Two shear blades are held together by this screw, one turning on it and the other keeping it from turning. Measured down from the underside of its head, it passes a nylon washer (0 to 0.5 mm, 10 mm across, 6.4 mm bore), the turning blade (to 3.5 mm, 6 mm round hole), the still blade (to 6.5 mm, 6 mm hole with flats 5 mm apart), a squeezed disc spring (to 6.9 mm, 4.2 mm bore) and an M4 lock nut 5 mm high with its nylon insert at the far end. The nut draws up 85 N, cutting loads the screw sideways with up to 770 N, parallel to the flats, the turning blade may have 0.03 to 0.10 mm of play, and 100,000 are needed a year for damp workrooms.

I form it cold from 304 wire and roll the thread, which suits the volume and resists the damp. The shank is 5.94 mm, for 0.06 mm of play in both holes.

Two flats, 4.8 mm apart, start 3 mm below the head. That is 0.5 mm before the still blade, so the full round never meets its keyed hole. The 0.2 mm of play across them lets a headed part enter easily, and the round sides take the load: 770 N on 25 mm² is 31 MPa in shear.

The key stops at 6.1 mm, short of the spring, and a 0.4 mm cone leads it into the hole. Behind the thread a relief 3 mm across lets the nut run up far enough to tighten. The thread ends at 13.2 mm, 1.3 mm past the nut, so the insert grips fully. The head is 11 mm across to cover the washer, and it has no slot, as the still blade holds the screw.

The model, in CadQuery:

```python
"""Pivot screw."""

import cadquery as cq

PIVOT_D, KEY_FLATS, PIVOT_PLAY = 6, 5, 0.06  # the holes; the play comes off the screw, whose round sides carry the cut
KEY_PLAY = 0.2  # across the flats, which are headed and only keep the screw from turning
HEAD_D, HEAD_H, HEAD_CHAMFER, NECK_R = 11, 2, 0.4, 0.2
SHOULDER_L, KEY_L, SCREW_L = 3, 6.1, 13.2  # from under the head; the shoulder stays clear of the still blade, the key of the spring
CONE_L, RELIEF_D, RELIEF_L = 0.4, 3, 0.7  # a cone leads the key in; the relief behind the thread leaves the nut room to tighten
THREAD_D = 4
TIP_CHAMFER = 0.4
THREAD_AT = KEY_L + CONE_L + RELIEF_L

shank, relief, thread = (PIVOT_D - PIVOT_PLAY) / 2, RELIEF_D / 2, THREAD_D / 2
neck = cq.selectors.BoxSelector(
    (-PIVOT_D / 2 - NECK_R, -PIVOT_D / 2 - NECK_R, -NECK_R),
    (PIVOT_D / 2 + NECK_R, PIVOT_D / 2 + NECK_R, NECK_R),
    boundingbox=True,
)
screw = (
    cq.Workplane("XZ")
    .polyline([
        (0, HEAD_H), (0, -SCREW_L), (thread, -SCREW_L), (thread, -THREAD_AT), (relief, -THREAD_AT), (relief, -KEY_L - CONE_L),
        (shank, -KEY_L), (shank, 0), (HEAD_D / 2, 0), (HEAD_D / 2, HEAD_H),
    ])
    .close()
    .revolve(360, (0, 0, 0), (0, 1, 0))
    .faces("<Z").edges().chamfer(TIP_CHAMFER)
    .faces(">Z").edges().chamfer(HEAD_CHAMFER)
    .edges(neck).fillet(NECK_R)
)
flats = (  # the flats
    cq.Workplane("XY", origin=(0, 0, -SHOULDER_L))
    .rect(HEAD_D, HEAD_D)
    .rect(KEY_FLATS - KEY_PLAY, PIVOT_D)
    .extrude(-SCREW_L)
)

result = screw.cut(flats)
```
